This frame is the shin's backbone in a prosthetic knee: it links knee shaft, damper and shin tube, and houses the electronics. 1,000 a year.

Datum: knee centre; x forward, z up the shin, y from the middle plane.
- Knee shaft of 12 mm at x −10.1, z −8.5, in two bushes 14 mm outside and 10 mm long. The head with its washers is 49.8 mm wide.
- Damper behind, 46 mm wide at its lower pivot (x 0, z −190), on two axles threaded M12 × 1. It swings, and goes in from behind.
- Shin tube of 34 mm on the z axis, top at −220, removable.
- In front, a cell 10 × 34 × 52 mm above a board 35.6 × 56 mm, kept dry. Six leads reach the board from behind, one of them up from the tube.
- Ahead of the shaft, the knee's end stops. Straight, the head's nose rests on a rubber bumper 7.5 × 34 × 4 mm (middle x 26, top z 6); at 135° of bend the head's stops strike a block 18 × 37 × 22 mm, held by two M3 screws.
- On the cheeks, an angle board inside the outer one (+y), a rear panel on four M3 screws, two studs a side for the calf sleeve, and a peg a side at the knee centre for the front shield.

On stairs the damper forces shaft and pivot apart with 9 kN. At toe-off the tube brings 180 N·m. Covers leave 74 mm across the knee and 60 mm at the tube. Keep it light.

The damper's force runs between shaft and pivot, so two cheeks carry it straight down, with an open channel behind for the damper. I mill the frame from 7075-T6: strong for its weight, and no tool to pay for.

The cheeks stand 50 mm apart and are 4 mm thick, pocketed to 2 mm between their edges, and 8.5 mm at the pivot's bosses. Each ear is 11 mm thick for its bush, which sees 4.5 kN / (12 × 10) = 38 MPa. A rib and a 16 mm radius lead that pull into the cheek's rear edge, where a sharp corner would concentrate it.

Below, a slit collar with a wall of about 4 mm and two M5 screws grips the tube. Its unslit ring sees 180 N·m / 4,110 mm³ = 44 MPa. The peak stresses are higher, where the cheeks feed the load in, and a 3 mm root radius eases them. An O-ring groove above the slit keeps water out.

In front, a 3 mm web closes a bay 5.5 mm deep for cell and board, with a flat rim for a sealed lid.

The part in CadQuery (millimetres):

```python
"""Knee frame."""

from math import acos, atan2, cos, degrees, hypot, radians, sin, sqrt
import cadquery as cq

KNEE_AXIS = (-10.5, -8)  # x, z from the knee's centre with z plumb, not along the shin; it lies under the shield, where the damper's crank reaches dead centre only past the flexion stop
SHIN_LEAN = 3  # the shin's axis runs through the knee's centre and leans forward
STUDS = ((2, -92), (6, -160))
STUD_NECK = 5.1
CHEEK_IN = 25
CHEEK_OUT = 29
BEARING_HALF = 36
BEARING_BOSS = 11.5
BEARING_D = 14
EAR_AT = (KNEE_AXIS[0] * cos(radians(SHIN_LEAN)) - KNEE_AXIS[1] * sin(radians(SHIN_LEAN)),
          KNEE_AXIS[0] * sin(radians(SHIN_LEAN)) + KNEE_AXIS[1] * cos(radians(SHIN_LEAN)))
EAR_NECK, EAR_ROOT, EAR_RIB = (-10, -46), 16, [(-1, -40), (-22, -85)]  # under each ear: the cheek's rear corner, its fillet, and the front edge of a rib as high as the stub axle's boss
PEG_BOSS = 5
PEG_STEM = 4
PEG_DEEP = 6
ANVIL_REACH, STOP_BLOCK, BLOCK_FROM = 19, (18, 37, 22), 11.7  # the stop block stands on the bridge, where x + z = ANVIL_REACH, and its face begins so far out from the knee axis
BLOCK_SCREW_Y = 4
WEB_X, BAY_X, FRONT_X, FRONT_BEVEL, BEVEL_TURN = 28.5, 31.5, 37, 5, 5  # beside the bridge the bevels turn inward, clear of the shield
BRIDGE, BRIDGE_BEVEL, WEB_Z, FLOOR_Z = (20, 5.5, -11), 4, (-25, -163), -216  # bridge: its back, top and underside
BUMPER, BUMPER_X, BUMPER_PROUD, BUMPER_ROOM = (7.5, 34, 4), 26, 0.55, (8.3, 35.5)  # the nose squeezes it by a ninth, and lands on the bridge 0.7 degrees past straight
PIVOT_Z, STUB_THREAD, STUB_BOSS, STUB_HALF, STUB_ROOT = -190, 12, 10, 32, 3
HAUNCH_IN, HAUNCH_Z, HAUNCH_R, FLOOR_R = 23.5, -177, 8.5, 12  # under the damper's foot the cheeks thicken inward, and sweep into the floor
COLLAR_R, COLLAR_Z, CLAMP_X, CLAMP_HALF, CLAMP_SLIT, SPOT_FACE, CLAMP_SCREWS = 21, (-226, -262), 31, 8, 3.2, 9, (24.5, -243, -255)
COLLAR_ROOT, COLLAR_LEDGE, CLAMP_ROOT = 3, 1.5, 6.2  # the collar runs into the frame with a radius; the frame's overhang at its sides; the corners beside the clamp's lug
COLLAR_BORE, COLLAR_GROOVE = 34.1, (36.3, -223, 2)  # above the slit an O-ring 34 x 1.5 seals on the tube: its groove's floor, middle and width
FLOOR_RECESS = (14, FLOOR_Z - (BAY_X - WEB_X))  # round the grommet of the tube's lead the floor is as thin as the web: diameter, and height of its underside
CHEEK_POCKET, CHEEK_FLOOR = ((26, -40), (1, -40), (-16, -105), (-16, -126), (-7, -138), (-7, -172), (22, -172), (26, -160)), 27  # x, z: between its edges each cheek is thinner
BAY_Z = (-31, -156)
BAY_HALF = 18
BAY_R = 3.2
BAY_SCREW_OUT = 3.5
BAY_SCREWS = (-39, -148, 4)
BOARD_Z = -120
BOARD = (35.6, 56, 1.2)
BOARD_HOLES = (14, 15)
BOARD_X = 33.5
PLUGS = {"angle": (12, 1), "cell": (0, 1), "gauge": (-12, 1), "flexion": (12.8, -1), "panel": (3.95, -1), "tube": (-3.95, -1), "extension": (-12.8, -1)}  # y, upper or lower edge
LEADS = {name: (y, BOARD_Z + edge * (BOARD[1] / 2 + 3.5 + edge / 2), 8 if name in ("flexion", "extension") else 6) for name, (y, edge) in PLUGS.items() if name != "cell"}
HALL_AT = (8, -23)
HALL_HOLES = [(-7.5, -6.5), (7.5, -6.5)]
HALL_TURN = 30
PANEL_SCREWS = (-17, -144, -168)
TUBE_TOP = -220


def steps(start, end, count):
    return [start + (end - start) * k / count for k in range(count + 1)]


def heading(angle, pitch=0):
    return cq.Vector(cos(radians(angle)) * cos(radians(pitch)), sin(radians(angle)) * cos(radians(pitch)), sin(radians(pitch)))


PITCH = {2: 0.4, 2.5: 0.45, 3: 0.5, 4: 0.7, 5: 0.8, 6: 1, 8: 1.25}
POINT = 0.3  # a 118 degree drill's point, in diameters


def hole(at, along, d, depth, tap=0, tap_depth=0, countersink=0):
    """A drilled hole; depth counts to the end of its full diameter."""
    r, mouth, sink = d / 2, (tap or d) / 2, countersink / 2
    side = [(sink, -1), (sink, 0), (mouth, sink - mouth)] if sink else [(mouth, -1)]
    side += [(mouth, tap_depth), (r, tap_depth)] if tap else []
    section = [(0, -1), *side, (r, depth), (0, depth + POINT * d)]
    drill = cq.Workplane("XZ").polyline(section).close().revolve(360, (0, 0), (0, 1))
    return drill.val().moved(cq.Location(cq.Plane(at, None, along)))


def tapped(at, along, size, thread, depth):
    return hole(at, along, round(size - PITCH[size], 2), depth, size, thread)


def brick(xs, ys, zs):
    low = tuple(min(v) for v in (xs, ys, zs))
    return cq.Workplane("XY", origin=low).box(*(abs(b - a) for a, b in (xs, ys, zs)), centered=False)


def side_view(y):
    """A workplane for (x, z) outlines, at that y; it extrudes toward -y."""
    return cq.Workplane("XZ", origin=(0, y, 0))


def across(x, z):
    """Selects the edge that runs along y at that x, z."""
    return cq.selectors.NearestToPointSelector((x, 0, z))


SIDES = (1, -1)


def ear(half):
    """Round a bearing, and on to the shield's peg."""
    ahead, spread = degrees(atan2(-EAR_AT[1], -EAR_AT[0])), degrees(acos((BEARING_BOSS - PEG_BOSS) / hypot(*EAR_AT)))
    below, front, above = heading(ahead - spread), heading(ahead), heading(ahead + spread)
    bearing = cq.Vector(*EAR_AT)
    start = bearing + above * BEARING_BOSS
    return (
        side_view(half)
        .moveTo(start.x, start.y)
        .threePointArc(bearing - front * BEARING_BOSS, bearing + below * BEARING_BOSS)
        .lineTo(below.x * PEG_BOSS, below.y * PEG_BOSS)
        .threePointArc(front * PEG_BOSS, above * PEG_BOSS)
        .close()
        .extrude(2 * half)
    )


def frame_side(half):
    outline = [(EAR_NECK[0], EAR_AT[1]), EAR_NECK, (-24, -104), (-24, -178), (-COLLAR_R, FLOOR_Z), (-COLLAR_R, COLLAR_Z[0]), (COLLAR_R, COLLAR_Z[0]), (COLLAR_R, FLOOR_Z - 4), (17, -208),
               (FRONT_X, WEB_Z[1]), (FRONT_X, BRIDGE[1] - BRIDGE_BEVEL), (FRONT_X - BRIDGE_BEVEL, BRIDGE[1]), (BRIDGE[0], BRIDGE[1]), (0, PEG_BOSS)]
    return (
        side_view(half).polyline(outline).close().extrude(2 * half)
        .union(ear(half))
        .edges(across(EAR_NECK[0], EAR_AT[1] - BEARING_BOSS)).fillet(EAR_ROOT)
        .edges(across(*EAR_NECK) + across(-24, -104) + across(17, -208)).fillet(9)
    )


def ear_rib(half):
    """Leads the damper's pull from a bearing down the cheek's rear edge."""
    return (
        side_view(half)
        .polyline([(EAR_RIB[-1][0], 0), *EAR_RIB[::-1], (PEG_BOSS, 0)]).close()
        .extrude(2 * half)
        .intersect(frame_side(half))
        .edges("<Z").fillet(2)
    )


def cheek_pocket(s):
    return side_view(s * CHEEK_FLOOR).polyline(CHEEK_POCKET).close().extrude(-s * (CHEEK_OUT - CHEEK_FLOOR)).edges("|Y").fillet(6.5)


def channel(x, top):
    """Between the cheeks, from the floor up to that height, and back from x."""
    xs = (x - 90, x)
    upper = (
        brick(xs, (-CHEEK_IN, CHEEK_IN), (HAUNCH_Z - HAUNCH_R, top))
        .edges("|X and <Z").fillet(HAUNCH_R)
        .edges("|X and >Z").fillet(6.5)
    )
    return brick(xs, (-HAUNCH_IN, HAUNCH_IN), (FLOOR_Z, HAUNCH_Z)).edges("|X and <Z").fillet(FLOOR_R).union(upper)


def collar():
    return (
        cq.Workplane("XY", origin=(0, 0, COLLAR_Z[1]))
        .circle(COLLAR_R)
        .extrude(COLLAR_Z[0] - COLLAR_Z[1])
        .union(brick((0, CLAMP_X), (-CLAMP_HALF, CLAMP_HALF), COLLAR_Z))
        .edges("|Z").filter(lambda e: 0 < e.Center().x < COLLAR_R and abs(e.Center().y) > 1)
        .fillet(CLAMP_ROOT)
    )


CLAMP_CORNER = (sqrt((COLLAR_R + CLAMP_ROOT) ** 2 - (CLAMP_HALF + CLAMP_ROOT) ** 2), CLAMP_HALF + CLAMP_ROOT)  # centre of the corner beside the lug


def collar_root():
    """The whole moment of each stride passes here from the cheeks to the collar. It runs out beside the lug."""
    z, half = COLLAR_Z[0], COLLAR_R + COLLAR_LEDGE
    corners = (
        cq.Workplane("XY", origin=(0, 0, z - 2 * COLLAR_ROOT))
        .pushPoints([(CLAMP_CORNER[0], s * CLAMP_CORNER[1]) for s in SIDES])
        .circle(CLAMP_ROOT)
        .extrude(4 * COLLAR_ROOT)
    )
    return (
        cq.Workplane("XZ")
        .moveTo(0, z - COLLAR_ROOT)
        .lineTo(COLLAR_R, z - COLLAR_ROOT)
        .radiusArc((COLLAR_R + COLLAR_ROOT, z), COLLAR_ROOT)
        .lineTo(0, z)
        .close()
        .revolve(360, (0, 0), (0, 1))
        .intersect(brick((-COLLAR_R, COLLAR_R), (-half, half), COLLAR_Z))
        .cut(corners)
    )


BAY_SCREW_AT = [(s * (BAY_HALF + BAY_SCREW_OUT), z) for s in SIDES for z in steps(*BAY_SCREWS)] + [(0, z + s * BAY_SCREW_OUT) for z, s in zip(BAY_Z, SIDES)]
BOARD_SCREW_AT = [(s * BOARD_HOLES[0], BOARD_Z + t * BOARD_HOLES[1]) for s in SIDES for t in SIDES]
HALL_PLACE = cq.Location((EAR_AT[0], 0, EAR_AT[1]), (0, 1, 0), -HALL_TURN)
HALL_SCREW_AT = [(HALL_PLACE * cq.Location((HALL_AT[0] + u, CHEEK_IN, HALL_AT[1] + v))).toTuple()[0] for u, v in HALL_HOLES]
ANVIL_L, ANVIL_R = 14, 6
ANVIL = cq.Plane((BRIDGE[0], 0, ANVIL_REACH - BRIDGE[0]), (1, 0, -1), (-1, 0, -1))
BLOCK_AT = ANVIL.toLocalCoords(cq.Vector(EAR_AT[0], 0, EAR_AT[1])).x + BLOCK_FROM + STOP_BLOCK[0] / 2
ANVIL_HOLES = [tapped(ANVIL.toWorldCoords((BLOCK_AT, s * BLOCK_SCREW_Y)), (1, 0, 1), 3, 5.3, 6.1) for s in SIDES]
FRAME_FRONT_HOLES = ([tapped((FRONT_X, y, z), (-1, 0, 0), 2.5, 4.7, 5.4) for y, z in BAY_SCREW_AT] + [tapped((BOARD_X, y, z), (-1, 0, 0), 2, 3.4, 4) for y, z in BOARD_SCREW_AT]
                     + [hole((BAY_X, y, z), (-1, 0, 0), d, BAY_X - WEB_X + 1) for y, z, d in LEADS.values()])
BUMPER_FLOOR = BRIDGE[1] + BUMPER_PROUD - BUMPER[2]
FRAME_SIDE_HOLES = {s: [tapped((PANEL_SCREWS[0], s * CHEEK_OUT, z), (0, -s, 0), 3, 5.2, 6) for z in PANEL_SCREWS[1:]]
                    + [hole((x, s * CHEEK_FLOOR, z), (0, -s, 0), STUD_NECK - 0.1, CHEEK_FLOOR - CHEEK_IN + 0.5) for x, z in STUDS] for s in SIDES}
FRAME_SIDE_HOLES[1] += ([tapped((x, CHEEK_OUT, z), (0, -1, 0), 2, 5, 5.8) for x, _, z in HALL_SCREW_AT]
                        + [tapped((CLAMP_SCREWS[0], CLAMP_HALF, z), (0, -1, 0), 5, CLAMP_HALF + 0.2, CLAMP_HALF + 1.5) for z in CLAMP_SCREWS[1:]])
FRAME_SIDE_HOLES[-1] += ([hole((CLAMP_SCREWS[0], -CLAMP_HALF, z), (0, 1, 0), 5.5, CLAMP_HALF) for z in CLAMP_SCREWS[1:]]
                         + [hole((x, -CHEEK_OUT, z), (0, 1, 0), 4, 5) for x, _, z in HALL_SCREW_AT])  # the key reaches the angle board's screws through these

frame = frame_side(CHEEK_OUT)
frame = frame.intersect(  # it narrows toward the tube
    cq.Workplane("YZ", origin=(-30, 0, 0))
    .polyline([(-CHEEK_OUT, 20), (-CHEEK_OUT, -207), (-COLLAR_R - COLLAR_LEDGE, COLLAR_Z[0]), (COLLAR_R + COLLAR_LEDGE, COLLAR_Z[0]), (CHEEK_OUT, -207), (CHEEK_OUT, 20)])
    .close()
    .extrude(70)
)
frame = frame.cut(  # bevels along its front
    cq.Workplane("XY", origin=(0, 0, 20))
    .pushPoints([(FRONT_X, s * CHEEK_OUT) for s in SIDES])
    .polygon(4, 2 * FRONT_BEVEL)
    .extrude(-220)
)
for s in SIDES:
    bevel = cq.Plane((FRONT_X, s * (CHEEK_OUT + 2), BRIDGE[2]), (1, 0, 0), heading(-90 * s, 90 - BEVEL_TURN))
    frame = frame.cut(cq.Workplane(bevel).polygon(4, 2 * (FRONT_BEVEL + 2)).extrude(25))
frame = frame.union(ear(BEARING_HALF)).union(ear_rib(STUB_HALF))
boss = (
    cq.Workplane("XY", origin=(0, 0, PIVOT_Z))
    .moveTo(0, CHEEK_OUT)
    .lineTo(STUB_BOSS + STUB_ROOT, CHEEK_OUT)
    .radiusArc((STUB_BOSS, STUB_HALF), STUB_ROOT)
    .lineTo(0, STUB_HALF)
    .close()
    .revolve(360, (0, 0), (0, 1))
)
frame = frame.union(boss).union(boss.mirror("XZ"))
frame = frame.union(collar()).union(collar_root())

# the channel for head and damper: down to the bridge, down to the web, and right through
for x, top in ((BRIDGE[0], 40), (WEB_X, BRIDGE[2]), (50, WEB_Z[1])):
    frame = frame.cut(channel(x, top))
for z0, z1 in ((BRIDGE[1], 40), (WEB_Z[0], BRIDGE[2])):
    frame = frame.cut(brick((-40, 50), (-CHEEK_IN, CHEEK_IN), (z0, z1)).edges("|X").fillet(6.5))
frame = frame.cut(  # the stop block's seat
    cq.Workplane(ANVIL)
    .center((ANVIL_L - 1) / 2, 0)
    .box(ANVIL_L + 1 + 2 * ANVIL_R, 2 * (CHEEK_IN - 0.2), 20, centered=(True, True, False))
    .edges().fillet(ANVIL_R)
)
frame = frame.cut(  # the bumper's pocket holds it on all sides
    cq.Workplane("XY", origin=(BUMPER_X, 0, BUMPER_FLOOR))
    .box(*BUMPER_ROOM, BUMPER[2], centered=(True, True, False))
    .edges("|Z").fillet(2.1)
)
frame = frame.cut(brick((BAY_X, BAY_X + 10), (-BAY_HALF, BAY_HALF), BAY_Z).edges("|X").fillet(BAY_R))  # bay for cell and board
frame = frame.union(  # ledges for the board
    cq.Workplane("YZ", origin=(BAY_X, 0, 0))
    .pushPoints([(y * 1.2, z) for y, z in BOARD_SCREW_AT])
    .slot2D(11.6, 6)
    .extrude(BOARD_X - BAY_X)
)
frame = frame.cut(hole((0, 0, COLLAR_Z[1]), (0, 0, 1), LEADS["tube"][2], FLOOR_Z - COLLAR_Z[1] + 1))  # for the tube's lead
frame = frame.cut(cq.Workplane("XY", origin=(0, 0, TUBE_TOP)).circle(FLOOR_RECESS[0] / 2).extrude(FLOOR_RECESS[1] - TUBE_TOP))
bore_r, (groove_d, groove_z, groove_wide) = COLLAR_BORE / 2, COLLAR_GROOVE
frame = frame.cut(
    cq.Workplane("XZ")
    .polyline([(0, COLLAR_Z[1]), (bore_r + 0.7, COLLAR_Z[1]), (bore_r, COLLAR_Z[1] + 0.7),
               (bore_r, groove_z - groove_wide / 2), (groove_d / 2, groove_z - groove_wide / 2), (groove_d / 2, groove_z + groove_wide / 2), (bore_r, groove_z + groove_wide / 2),
               (bore_r, TUBE_TOP), (0, TUBE_TOP)])
    .close()
    .revolve(360, (0, 0), (0, 1))
)
frame = frame.cut(cq.Workplane("YZ", origin=(0, 0, COLLAR_Z[1])).slot2D(62, CLAMP_SLIT, 90).extrude(CLAMP_X))  # the clamp's slit

holes = FRAME_FRONT_HOLES + ANVIL_HOLES
for s in SIDES:
    frame = frame.cut(cheek_pocket(s))
    holes += [hole((EAR_AT[0], s * BEARING_HALF, EAR_AT[1]), (0, -s, 0), BEARING_D, 13, countersink=BEARING_D + 0.6), hole((0, s * BEARING_HALF, 0), (0, -s, 0), PEG_STEM, PEG_DEEP + 0.5),
              hole((0, s * STUB_HALF, PIVOT_Z), (0, -s, 0), STUB_THREAD, STUB_HALF - HAUNCH_IN + 2), *FRAME_SIDE_HOLES[s]]
for drilled in holes:
    frame = frame.cut(drilled)
frame = frame.cut(
    side_view(-CLAMP_HALF)
    .pushPoints([(CLAMP_SCREWS[0], z) for z in CLAMP_SCREWS[1:]])
    .circle(SPOT_FACE / 2)
    .extrude(COLLAR_R - CLAMP_HALF)
)

result = frame
```
